- Base of a six-axis robot arm: it joins the lowest turning joint to a bench and lets the cables in.
- Datum: bench face and vertical axis.
- Bench: six M10 bolts on a 194 mm circle from 0°; 8 mm dowels at 30° and 210° on that circle. A 260 mm circle is free.
- Joint above: its spigot enters from 108 mm height, 135.9 mm across for 15 mm, then 133.9 mm with an O-ring, and rests on its tip at 84 mm. Twelve radial M6 countersunk screws at 98 mm height, from 15°; a 6 mm dowel at 0°. A 19.8 mm wide, 0.5 mm thick band covers them, flush at 150 mm diameter.
- Below: a closing plate, 175 × 4 mm, with six M4 screws on 164 mm from 15° and a 150 × 2 mm O-ring.
- Cable socket: M20 × 1.5 thread, 27 mm flange, at 90°, 30 mm up.
- Brake stop: 800 Nm, tilting or twisting.
- Hosed with coolant; 300 a year.

The foot spreads an 800 Nm stop over six bolts: 4 × 800 / (6 × 0.194) = 2.7 kN on the worst one. That is easy for M10, so the shape follows access and sealing.

It is sand cast in A356 on one core, which suits 300 a year, then turned at both ends, drilled and painted. The outside flares from 150 mm at the neck to 216 mm at the bench. Six pockets open upward, so bolts and wrench come in from above. Each has a 21 mm spot face for a 20 mm washer, with 13.5 mm of metal under it. About 10 mm of wall stays behind each pocket.

The socket steps from 136 to 134 mm over a 20° ramp. The O-ring thus passes the screw holes before it is squeezed. A ledge at 84 mm stops the spigot. The dowel's slot is 0.3 mm longer each way along the axis, so the dowel never fights that ledge.

The plate's recess is 4.5 mm deep and keeps the plate off the bench.

The model, in build123d:

```python
"""Foot."""

import functools
import math
from types import SimpleNamespace
from build123d import *

FINE_FIT = 0.02  # play of the pilots of cup and main bearing, of the bearings that float or slide on, and of a seam's dowel across its slot
DOWEL_FLOAT = 0.3  # a seam's dowel stands in a slot, free by so much each way along the axis: only the shoulder stops the spigot
RAMP = 20
LEDGE = 2
LEAD = 0.5  # lead-in chamfers
GAP = 0.5  # running gap between a housing and the next link
PITCH = {2.5: 0.45, 3: 0.5, 4: 0.7, 5: 0.8, 6: 1, 8: 1.25, 20: 1.5}
CLEAR = {2.5: 2.9, 3: 3.4, 4: 4.5, 5: 5.5, 6: 6.6, 8: 9, 10: 11}
CONE_HEAD = 2.24  # ISO 10642 head, in thread diameters
BAND_T = 0.5
BAND_GLUE = 0.05
SEAM_SINK, HEAD_SINK = 0.5, 0.2  # seam screws lie this far under the band, other countersunk heads under their face
BEARING_W, BEARING_LIP = 7, 3
SHIELD_FLANGE = 4
SHIELD_SPIGOT = 3.5
SNAP_DEPTH = 0.6
WINDING_GAP = 1.5
CUP_PILOT = 1.5
WAVE_BORE = 10
RING_T = 5
RING_W = 7
RING_GAP = 1
READER_T = 5
READER_FLANGE = 1.6
TUBE_STEP = 0.5
LOOP = 9
ANCHOR_PITCH = 38
BOARD_PILLAR = 12
CAP_PILLAR = 50
SKIRT_L = 3
SIZES = dict(
    name=("Large", "Middle", "Small"),
    d=(150, 118, 87),  # barrel and branch
    front=(82.5, 62.5, 58.5),  # centre to the output face
    branch=(96, 73, 57),  # centre to the branch's band
    band=(20, 19, 9.5),
    lip=(0, 0, 2.5),  # land beyond the band
    blend=((40, 48), (30, 36), (22, 24)),  # run of the branch's blend along the barrel's flank, each way
    seam=(55, 42, 29),  # centre to the cap's seam
    slant=(18.5, 18.5, 21),
    top=(100, 89, 75),
    top_d=(148, 112, 84),
    top_edge=(12, 8, 6.5),
    overhang=(2, 2.2, 2),
    disc_d=(116, 93, 64),
    dish_depth=(4, 3, 2.5),
    cap_circle=(127, 101, 72),
    wall=(5, 4.5, 3.5),
    sleeve_wall=(5, 4.5, 4),
    bulkhead_t=(13, 11, 8),
    lug=(30, 22, 12),  # top of the ribs that carry the cap
    rim_pillar=(15, 20, 25),  # the cap's two short pillars
    socket=(136, 106, 78),  # H7
    socket_depth=(24, 22, 14),
    screw_at=(10, 9.5, 6.7),  # from the mouth
    ramp_at=(15, 14, 9.2),
    seal_bore=(134, 104, 77),  # H8
    oring=((130, 2), (100, 2), (74, 1.5)),  # greased
    oring_at=(20, 18.5, 11.7),
    seam_screw=((12, 6, 16), (8, 5, 12), (8, 3, 10)),  # count, thread, length
    link_anchor=(114, 89, ANCHOR_PITCH),  # between the screws of the anchor on a link's spigot
    dowel=((6, 12, 4), (5, 10, 3), (4, 8, 2)),  # across, long, thread to pull it by
    seal=((125, 140, 7), (100, 110, 5), (72, 80, 4)),
    web=(10, 8, 7),  # of the output flange
    anchor=((18, 25), (10, 16), (5, 12)),  # how far it stands off the web, length of its screws
    pocket=(100, 78, 56),  # inside every spigot; its wall keeps the seam's holes blind
    gear_size=(32, 25, 20),  # cup-type strain-wave gear
    ratio=(120, 120, 100),
    gear_d=(138, 107, 78),
    gear_l=(57, 46, 37),
    gear_out=(4, 6, 4),  # it stands out of the housing
    nose=((113, 20), (86, 19), (64, 16)),  # of the main bearing: across, long
    rollers=((102, 5.5, 22), (77, 4, 21), (54, 3, 7.5)),  # their circle, depth of their vee, its place from the output face
    tilt=(700, 350, 100),  # Nm that the main bearing allows: a third of its static moment rating
    inner_w=(17, 16, 12),  # of its inner ring, between output flange and flexspline
    cup=((81, 0.4), (62, 0.3), (51, 0.25)),  # across, wall
    boss=((52, 26, 8), (40, 20, 4.5), (32, 16, 4)),  # the cup's standard boss: across, bore, thick with its clamp ring
    shim=(0.1, 0.1, 0),  # the friction shim under the boss
    cup_screw=((8, 8, 20), (8, 6, 12), (8, 5, 10)),
    cup_circle=(40, 30, 24),  # the standard circles of these gear sizes
    spline_spigot=(90, 67, 54),
    spline_w=(20, 14, 8),
    wave_hub=(5, 6, 9),  # it reaches into the cup
    gear_screw=((12, 6, 55), (8, 5, 45), (8, 4, 35)),
    gear_circle=(125, 96, 70),
    out_screw=((8, 8, 20), (8, 6, 16), (8, 4, 12)),
    out_circle=(76, 58, 40),
    stator=((100, 60, 26, 7), (80, 52, 23, 6), (50, 34, 14, 4.5)),  # outside, bore, stack, end turns
    shield_gap=(4, WINDING_GAP, 4),  # from the bearing shield's face to the end turns
    lead_slot=((25, 36), (17, 28), (17, 19.5)),  # wide, from the axis
    rotor_bore=(40, 30, 26),
    bearing=(("6807", 35, 47, BEARING_W), ("6805", 25, 37, BEARING_W), ("6804", 20, 32, BEARING_W)),
    washer_free=(3, 2.2, 1.9),  # free height of the wave washer behind the rear bearing
    shield_boss=(55, 45, 35),  # round the front bearing; its end stands inside the winding
    shaft_end=(33, 24, 19),
    clip=((31.3, 3.7, 5.2, 1.5), (22.9, 3, 4.4, 1.2), (18, 2.5, 3.9, 1.2)),  # DIN 471: groove, back, lug, thick
    flat=(1, 0.8, 0.6),
    shaft_bore=(27, 19, 16),
    tube=(25, 17, 15),
    tube_press=(0.04, 0.03, 0.03),  # in the output flange
    tube_seal=((25, 47, 5), (17, 35, 5), (15, 28, 5)),
    tube_bearing=(("6705", 25, 32, 4), ("6703", 17, 23, 4), ("6702", 15, 21, 4)),
    brake=((78, 16), (58, 13), (40, 10)),
    pillar_circle=(86, 66, 49),
    board_d=(112, 88, 64),
    duct=(66, 52, 38),  # radius of the cables' way down between sleeve and wall
    lead=(2.8, 2.4, 1.8),  # one of the motor's three
    loop=(9, 7.5, 6),  # its bends
    motor_plug=("Large motor plug", "Motor plug", "Motor plug"),
    rated=(279, 135, 37),  # Nm: the motor's rating times the ratio, at 75% efficiency
    peak=(459, 217, 70),  # Nm: the board's current limit, at or under the gear's repeated peak
    momentary=(892, 395, 191),  # Nm that the gear bears in a brake stop; the brakes give 800, 320 and 80 at most
    speed=(120, 150, 180),
    motor_rating=("3.1 Nm, 9 Nm peak", "1.5 Nm, 4.5 Nm peak", "0.5 Nm, 1.7 Nm peak"),
    nm_per_amp=(0.135, 0.108, 0.105),  # 39 V between phases at full speed
    phase_amps=(38, 22, 9),  # at peak torque
    fuse=(20, 12, 5),  # A, before the bridges
    brake_rating=("5 Nm", "2 Nm", "0.6 Nm"),
    brake_watts=(12, 8, 4),
)
FLAT_PLUGS = {"Harness plug": (10.2, 20, 5.2), "Control plug": (8.2, 12, 5), "Motor plug": (14, 20, 5.4), "Large motor plug": (22, 22, 8)}
PLUGS = {**FLAT_PLUGS, "Brake plug": (6, 4.5, 7), "Signal plug": (10.5, 3.5, 7), "Outlet plug": (13.5, 3.5, 7)}
PINS = {  # x, y, hole
    "Harness plug": [(-2.5, -7, 1.8), (2.5, -7, 1.8)], "Control plug": [(x, y, 0.8) for y in (-4.5, -2.5) for x in (-2, 0, 2)],
    "Motor plug": [(-4.6, -7, 1.8), (-1.1, -7, 1.8), (2.4, -7, 1.8), (5.5, -8, 0.7), (5.5, -6, 0.7)],
    "Large motor plug": [(-7.5, -8, 2.6), (-1.5, -8, 2.6), (4.5, -8, 2.6), (9, -9, 0.7), (9, -7, 0.7)],
    "Brake plug": [(-1, 0, 0.8), (1, 0, 0.8)], "Signal plug": [(1.6 * k - 4, 0, 0.7) for k in range(6)], "Outlet plug": [(1.6 * k - 5.6, 0, 0.7) for k in range(8)]}
TUBE_POWER_X, TUBE_CONTROL_X, BRANCH_POWER_X, BRANCH_CONTROL_X, MOTOR_EDGE = -13.8, -23.4, -11.3, -1.6, 3  # on every drive board
FOOT_D, FOOT_H, FOOT_RIM, FOOT_BELLY = 216, 88, 10, 46
FOOT_BOLTS, FOOT_BOLT_M, FOOT_CIRCLE, FOOT_SEAT, FOOT_SEAT_D = 6, 10, 194, 13.5, 21
POCKET_FLOOR, POCKET_NOSE, POCKET_CENTRE, POCKET_FLARE, POCKET_DRAFT, POCKET_EDGE, POCKET_ROOT = 15, 12, 95.5, 25, 6, 3, 2
FOOT_BORE, FOOT_DOWEL, FOOT_DOWEL_ANGLES = 148, (8, 10), (30, 210)
PLATE_D, PLATE_T, PLATE_SINK, PLATE_CIRCLE, PLATE_SCREW = 175, 4, 0.5, 164, (6, 4, 12)
PLATE_ORING, PLATE_GROOVE = (150, 2), 1.5
INLET_Z = 30
INLET_FACE = 90
INLET_SEAT = 30
INLET_M = 20


def sin(angle):
    return math.sin(math.radians(angle))


def cos(angle):
    return math.cos(math.radians(angle))


def tan(angle):
    return math.tan(math.radians(angle))


class Size(SimpleNamespace):
    __hash__ = object.__hash__


def duct_y(j, x):
    return math.floor(2 * math.sqrt(j.duct ** 2 - x ** 2)) / 2


def joint_size(column):
    """One column of SIZES, with the stations along the module's axis that follow from it."""
    j = Size(**{name: values[column] for name, values in SIZES.items()})
    j.r, j.neck = j.d / 2, j.band + j.lip
    j.mouth = j.branch + j.neck
    j.pitch = j.mouth + GAP + j.front
    j.seat_r = j.r - BAND_T - BAND_GLUE
    j.rim = j.seam + SKIRT_L
    j.rim_boss = j.lug + CAP_PILLAR - j.rim_pillar
    j.gear_face = -j.front - j.gear_out
    j.gear_rear = j.gear_face + j.gear_l
    j.bulkhead = j.gear_rear + SHIELD_FLANGE
    j.front_bearing = j.gear_rear + BEARING_LIP
    j.stack_front = j.bulkhead + SHIELD_SPIGOT + j.shield_gap + j.stator[3]
    j.stack_rear = j.stack_front + j.stator[2]
    j.rear_bearing = j.stack_rear + j.stator[3] + WINDING_GAP
    j.rear = j.rear_bearing + BEARING_W + BEARING_LIP
    j.sleeve_r = j.stator[0] / 2 + j.sleeve_wall
    j.winding_r = j.stator[0] / 2 - 3
    j.wave_front = j.gear_rear - j.spline_w + 1 - j.wave_hub
    j.shaft_front = j.wave_front + j.tube_seal[2] + GAP
    j.wave_seat = j.wave_front + WAVE_BORE
    j.motor_ring = j.rear + j.brake[1] + RING_GAP
    j.reader = j.motor_ring + RING_T + RING_GAP
    j.output_ring = j.reader + READER_T + RING_GAP
    j.board = j.reader + READER_FLANGE + BOARD_PILLAR
    j.web_face = j.gear_face - j.web
    j.floor = j.gear_out - GAP + j.web  # of the output flange's pocket, in its seam's frame
    j.cup_face = j.gear_face + j.inner_w - CUP_PILOT
    j.cup_seat = j.inner_w - CUP_PILOT - j.shim  # in the main bearing's inner ring
    j.snap_groove = j.bearing[2] + 2 * SNAP_DEPTH
    j.ring_seat = j.tube - 2 * TUBE_STEP
    j.flange_r = j.pillar_circle / 2 + 3.5
    j.code_r = j.shaft_end / 2 + RING_W
    to_tube = lambda kind, x, mouth: (kind, x, mouth + PLUGS[kind][1] / 2, 180)
    to_duct = lambda kind, x, loop: (kind, x, duct_y(j, abs(x) + PINS[kind][-1][0]) - loop - PLUGS[kind][1] / 2, 0)
    j.plugs = {  # kind, x, y, turn
        "tube power": to_tube("Harness plug", TUBE_POWER_X, -15), "branch power": to_duct("Harness plug", BRANCH_POWER_X, LOOP),
        "tube control": to_tube("Control plug", TUBE_CONTROL_X, -10), "branch control": to_duct("Control plug", BRANCH_CONTROL_X, LOOP),
        "motor": to_duct(j.motor_plug, MOTOR_EDGE + PLUGS[j.motor_plug][0] / 2, j.loop),
        "brake": ("Brake plug", j.board_d / 2 - 5, 4, 90), "encoder": ("Signal plug", j.board_d / 2 - 5, -5.5, 90)}
    return j


LARGE, MIDDLE, SMALL = map(joint_size, range(3))
LOW = (Align.CENTER, Align.CENTER, Align.MIN)
OVER = Rot(180, 0, 0)


def bevelled(corners):
    """An (r, z) outline in which a corner given as (r, z, size) is chamfered."""
    points = []
    for k, corner in enumerate(corners):
        if len(corner) == 2:
            points.append(corner)
            continue
        for other in (corners[k - 1], corners[(k + 1) % len(corners)]):
            share = corner[2] / math.dist(corner[:2], other[:2])
            points.append(tuple(a + (b - a) * share for a, b in zip(corner[:2], other[:2])))
    return points


def section(corners):
    """The half section of a round piece, to be revolved about Z."""
    with BuildSketch(Plane.XZ) as sketch:
        with BuildLine():
            Polyline(*bevelled(corners), close=True)
        make_face()
    return sketch.sketch


def turned(corners):
    with BuildPart() as part:
        revolve(section(corners), Axis.Z)
    return part.part


def ring(bore, outside, start, end, *edge):
    return [(bore / 2, start, *edge), (outside / 2, start, *edge), (outside / 2, end, *edge), (bore / 2, end, *edge)]


def angles(count, first=None):
    return [(180 / count if first is None else first) + k * 360 / count for k in range(count)]


def circle_of(diameter, turns, z=0):
    return [Pos(diameter / 2 * cos(a), diameter / 2 * sin(a), z) for a in turns]


def radial(radius, turns, z):
    """Places on a cylinder, each with its +z pointing outward."""
    return [Rot(0, 0, a) * Pos(radius, 0, z) * Rot(0, 90, 0) for a in turns]


def tap_drill(m):
    return math.floor((m - PITCH[m]) * 10 + 0.5) / 10 if m > 3 else m - PITCH[m]


def drill_depth(m, depth):
    return math.ceil(2 * (depth + 1.6 * PITCH[m])) / 2


def tapped(m, depth):
    """A blind tapped hole from z = 0 downward, with its pilot and drill point."""
    r, floor = tap_drill(m) / 2, drill_depth(m, depth)
    return turned([(0, 1), (m / 2, 1), (m / 2, -depth), (r, -depth), (r, -floor), (0, -floor - r / tan(59))])


def drilled(d, depth):
    return turned([(0, 1), (d / 2, 1), (d / 2, -depth), (0, -depth - d / 2 / tan(59))])


def countersunk(m, sink, depth):
    """A clearance hole whose ISO 10642 head lies sink below z = 0."""
    top, r = CONE_HEAD * m / 2 + sink, CLEAR[m] / 2
    return turned([(0, 0.3), (top + 0.3, 0.3), (r, r - top), (r, -depth), (0, -depth)])


def slotted(length, width, depth):
    """A slot along x from z = 0 downward."""
    with BuildPart() as slot:
        with BuildSketch(Plane.XY.offset(1)):
            SlotOverall(length, width)
        extrude(amount=-depth - 1)
    return slot.part


def thread_depth(m, engaged):
    return math.ceil(2 * (engaged + 1.5 * PITCH[m])) / 2


def seam_places(j, radius):
    return radial(radius, angles(j.seam_screw[0]), j.screw_at)


def socket_bore(j):
    r, seal = j.socket / 2, j.seal_bore / 2
    return [(r + LEAD, 0), (r, LEAD), (r, j.ramp_at), (seal, j.ramp_at + (r - seal) / tan(RAMP)), (seal, j.socket_depth)]


def dowel_slot(d):
    return d + 2 * DOWEL_FLOAT, d + FINE_FIT


@functools.cache
def socket_cuts(j):
    """What is taken from a neck: the socket, the band's seat, the screws' countersinks and the dowel's slot."""
    wall = j.r - j.socket / 2 + 1
    return [turned([(0, 0), *socket_bore(j), (0, j.socket_depth)]), turned(ring(2 * j.seat_r, j.d + 2, j.lip or -1, j.neck)),
            *[at * countersunk(j.seam_screw[1], SEAM_SINK, wall) for at in seam_places(j, j.seat_r)],
            radial(j.seat_r, [0], j.screw_at)[0] * slotted(*dowel_slot(j.dowel[0]), wall)]


def ledge_r(j):
    """The cast bore behind a socket, on whose step the spigot stops."""
    return j.seal_bore / 2 - LEDGE


FOOT_TOP = FOOT_H + LARGE.neck
FOOT_SEAM = Pos(0, 0, FOOT_TOP) * OVER
FOOT_TURN = 2 * math.degrees(math.atan2(FOOT_D / 2 - LARGE.r, FOOT_H - FOOT_RIM))  # of the belly and of the hollow above it
FOOT_HOLLOW = (FOOT_H - FOOT_RIM) / sin(FOOT_TURN) - FOOT_BELLY
FOOT_WAIST = (FOOT_D / 2 - FOOT_BELLY * (1 - cos(FOOT_TURN)), FOOT_RIM + FOOT_BELLY * sin(FOOT_TURN))
FOOT_LEDGE = FOOT_TOP - LARGE.socket_depth
PLATE_FLOOR = PLATE_T + PLATE_SINK
INLET = Plane((0, INLET_FACE, INLET_Z), (1, 0, 0), (0, 1, 0)).location


def foot_pocket():
    """One scallop: a vee with a round nose, which opens upward."""
    with BuildPart() as pocket:
        for z in (POCKET_FLOOR, FOOT_H):
            nose = POCKET_NOSE + (z - POCKET_FLOOR) * tan(POCKET_DRAFT)
            x, y = POCKET_CENTRE - nose * sin(POCKET_FLARE), nose * cos(POCKET_FLARE)
            out = (FOOT_D / 2 + 10, y + (FOOT_D / 2 + 10 - x) * tan(POCKET_FLARE))
            with BuildSketch(Plane.XY.offset(z)):
                with BuildLine():
                    ThreePointArc((x, y), (POCKET_CENTRE - nose, 0), (x, -y))
                    Polyline((x, -y), (out[0], -out[1]), out, (x, y))
                make_face()
        loft(ruled=True)
        fillet(pocket.edges().group_by(Axis.Z)[0].sort_by(Axis.X)[:-1], POCKET_ROOT)
    return pocket.part


@functools.cache
def foot_bell():
    with BuildPart() as bell:
        with BuildSketch(Plane.XZ.rotated((0, 0, -180 / FOOT_BOLTS))):
            with BuildLine():
                Polyline((LARGE.r, FOOT_H), (0, FOOT_H), (0, 0), (FOOT_D / 2 + 0.3, 0), (FOOT_D / 2, FOOT_RIM))
                RadiusArc((FOOT_D / 2, FOOT_RIM), FOOT_WAIST, -FOOT_BELLY)
                RadiusArc(FOOT_WAIST, (LARGE.r, FOOT_H), FOOT_HOLLOW)
            make_face()
        revolve(axis=Axis.Z)
        with PolarLocations(0, FOOT_BOLTS):
            add(foot_pocket(), mode=Mode.SUBTRACT)
        fillet(bell.edges(Select.NEW), POCKET_EDGE)
    return bell.part


def foot_bores():
    """From below: the plate's recess, the O-ring's step and the cast hollow."""
    groove = PLATE_ORING[0] / 2 + PLATE_ORING[1] + 0.2
    return [(PLATE_D / 2 + 0.3 + LEAD, 0), (PLATE_D / 2 + 0.3, LEAD), (PLATE_D / 2 + 0.3, PLATE_FLOOR), (groove, PLATE_FLOOR), (groove, PLATE_FLOOR + PLATE_GROOVE),
            (FOOT_BORE / 2, PLATE_FLOOR + PLATE_GROOVE), (ledge_r(LARGE), FOOT_LEDGE)]


def plate_angles():
    return angles(PLATE_SCREW[0], 15)


def plate_thread():
    return thread_depth(PLATE_SCREW[1], PLATE_SCREW[2] - PLATE_T + HEAD_SINK)


with BuildPart() as foot:
    add(foot_bell())
    revolve(section(ring(0, LARGE.d, FOOT_H, FOOT_TOP)), Axis.Z)
    revolve(section([(0, 0), *foot_bores(), (0, FOOT_LEDGE)]), Axis.Z, mode=Mode.SUBTRACT)
    add([FOOT_SEAM * cut for cut in socket_cuts(LARGE)], mode=Mode.SUBTRACT)
    with Locations(*circle_of(FOOT_CIRCLE, angles(FOOT_BOLTS, 0), FOOT_SEAT)):
        Cylinder(FOOT_SEAT_D / 2, POCKET_FLOOR - FOOT_SEAT + 1, align=LOW, mode=Mode.SUBTRACT)  # spot faces for the bolts' heads
        Hole(CLEAR[FOOT_BOLT_M] / 2, FOOT_SEAT)
    with Locations(*[at * OVER for at in circle_of(FOOT_CIRCLE, FOOT_DOWEL_ANGLES)]):
        add(drilled(*FOOT_DOWEL), mode=Mode.SUBTRACT)
    with Locations(*[at * OVER for at in circle_of(PLATE_CIRCLE, plate_angles(), PLATE_FLOOR)]):
        add(tapped(PLATE_SCREW[1], plate_thread()), mode=Mode.SUBTRACT)
    with Locations(INLET):
        add(turned([(0, 30), (INLET_SEAT / 2, 30), (INLET_SEAT / 2, 0), (INLET_M / 2, 0), (INLET_M / 2, -25), (0, -25)]), mode=Mode.SUBTRACT)

result = foot.part
```
